A mower's cutting deck hangs on four arms, and each arm turns about a fixed 20 mm pin. The hub joins the arm to a bought plain bush on that pin.

Distances run from the hub's outer end.

- Bush: 23 mm outside, 40 mm long, pressed in with about 0.06 mm of grip.
- Arm: 8 mm plate with a 35.3 mm hole, from 5 to 13 mm.
- On the front pair, a cross tube of 35 mm outside and 30 mm inside begins at 30 mm and joins both hubs. They must share one axis.
- Loads: 3 kN across the pin, the actuator's peak, and 120 N m into the cross tube if one actuator fails.
- Slow swing of about 41°, in dust and wet grass.
- Front and rear hubs are alike: 1,200 a year.

Everything here is round and coaxial, so the hub is turned from thick S355 tube, 35 mm outside and 40 mm long to cover the whole bush. On the pin 3 kN spreads over 20 × 40 mm, under 4 MPa.

The outside matches both the arm's hole and the cross tube. At 30 mm a shoulder steps down to a spigot 29.8 mm in diameter and 10 mm long. It slides into the tube and holds the hub straight for welding. The torque passes through the weld at the full 35 mm: 120 N m gives about 31 MPa in the tube's wall.

Welding would pull a finished bore out of round and out of line with its twin. The 23 mm bore is therefore turned undersize and reamed afterwards, the front pair in line. A 0.5 mm chamfer at the outer end leads the bush in. The rear hubs keep the spigot, so one part serves all four places.

The part in CadQuery (millimetres):

```python
"""Crank hub. Its spigot centres it in the cross tube; the bore is reamed after welding."""

import cadquery as cq

CRANK_HUB_D = 35
CRANK_HUB_L = 40
BUSH_D = 23
ROCK_WALL = 2.5
HUB_SPIGOT = (CRANK_HUB_D - 2 * ROCK_WALL - 0.2, 10)  # goes into the cross tube

bore = BUSH_D

outside, spigot, shoulder = CRANK_HUB_D / 2, HUB_SPIGOT[0] / 2, CRANK_HUB_L - HUB_SPIGOT[1]
hub = (
    cq.Workplane("XZ")
    .polyline([
        (bore / 2, 0.5),
        (bore / 2 + 0.5, 0),
        (outside - 0.5, 0),
        (outside, 0.5),
        (outside, shoulder - 0.5),
        (outside - 0.5, shoulder),
        (spigot, shoulder),
        (spigot, CRANK_HUB_L - 0.5),
        (spigot - 0.5, CRANK_HUB_L),
        (bore / 2, CRANK_HUB_L),
    ])
    .close()
    .revolve(360, (0, 0, 0), (0, 1, 0))
)

result = hub
```
